Please design the first gear of a small toy drive. It sits on a motor shaft 0.8 mm in diameter, knurled, that stands 3 mm out of the motor's face. A boss 2.5 mm across and 0.5 mm high surrounds the shaft there.

It drives a crown gear of 30 teeth, module 0.3, 20° pressure angle, whose axis crosses the motor's at right angles 5.8 mm from the face. The crown must turn at three tenths of the motor's speed. Its teeth lie 0.72 to 1.37 mm from the motor's face. Their tips are 1.14 mm and their roots 1.82 mm from the motor's axis.

The motor runs at about 7,800 rpm and stalls at 0.33 mN m. The gear is greased, and must not slip on the shaft. Quantity: 300,000 a year.

Three tenths of the speed on a 30-tooth crown means nine teeth. So few would be heavily undercut at standard depth, so the profile is shifted outward by 0.3 module. The tip radius becomes 1.74 mm and the root radius 1.07 mm, which leaves about 0.08 mm at the crown's roots and tips.

Acetal runs quietly with little grease and moulds well at this size. The bore is 0.784 mm, 2% under the shaft, so the hub grips the knurl. About 0.67 mm of wall remains under the teeth.

The crown needs only 0.65 mm of face, but the pinion is 2.35 mm long to hold the shaft over most of its free length. Flush with the shaft's end, it stops 0.15 mm short of the motor's boss. A countersink on the motor side leads it on.

CAD program (CadQuery, mm):

```python
"""Motor pinion. z = 0 is flush with the shaft's end, 3 mm from the motor's face; z runs towards the motor."""

import math
import cadquery as cq

HUB_STRAIN = 0.02  # of an acetal hub on its knurl
FINE = 0.3
PRESSURE, SHIFT, BACKLASH = 20, 0.3, 0.2  # pinions are shifted out and wheels in; both in modules
MOTOR_TEETH = 9
MOTOR_SHAFT_D = 0.8
MOTOR_PINION_L = 2.35


def polar(r, angle):
    return r * math.cos(math.radians(angle)), r * math.sin(math.radians(angle))


def involute(angle):
    return math.tan(angle) - angle


def spur(module, teeth, shift):
    """A full-depth involute gear's outline, with a tooth on +x. A quarter of the backlash comes off a pinion, the rest off its wheel."""
    pitch, angle = module * teeth / 2, math.radians(PRESSURE)
    base, root = pitch * math.cos(angle), pitch - module * (1.25 - shift)
    tip, thinning = pitch + module * (1 + shift), BACKLASH * (0.25 if shift > 0 else 0.75)

    def half(r):
        a = math.acos(min(base / r, 1))
        return math.degrees((math.pi / 2 + 2 * shift * math.tan(angle) - thinning) / teeth + involute(angle) - involute(a))

    start = max(base, root + 0.05)
    flank = [start, (start + tip) / 2, tip]
    step = 360 / teeth
    outline = cq.Workplane("XY").moveTo(*polar(root, -half(start)))
    for k in range(teeth):
        at = 360 * k / teeth
        rise, fall = ([polar(r, at + way * half(r)) for r in flank] for way in (-1, 1))
        outline = (
            outline.lineTo(*rise[0])
            .threePointArc(rise[1], rise[2])
            .lineTo(*fall[2])
            .threePointArc(fall[1], fall[0])
            .lineTo(*polar(root, at + half(start)))
            .lineTo(*polar(root, at + step - half(start)))
        )
    return outline.close()


module = FINE
teeth = MOTOR_TEETH
length = MOTOR_PINION_L
shaft_d = MOTOR_SHAFT_D

bore = shaft_d * (1 - HUB_STRAIN)
pinion = (
    spur(module, teeth, SHIFT)
    .extrude(length)
    .faces(">Z")
    .workplane(origin=(0, 0, length))
    .cskHole(bore, bore + 2 * 0.12, 90)
)

result = pinion
```
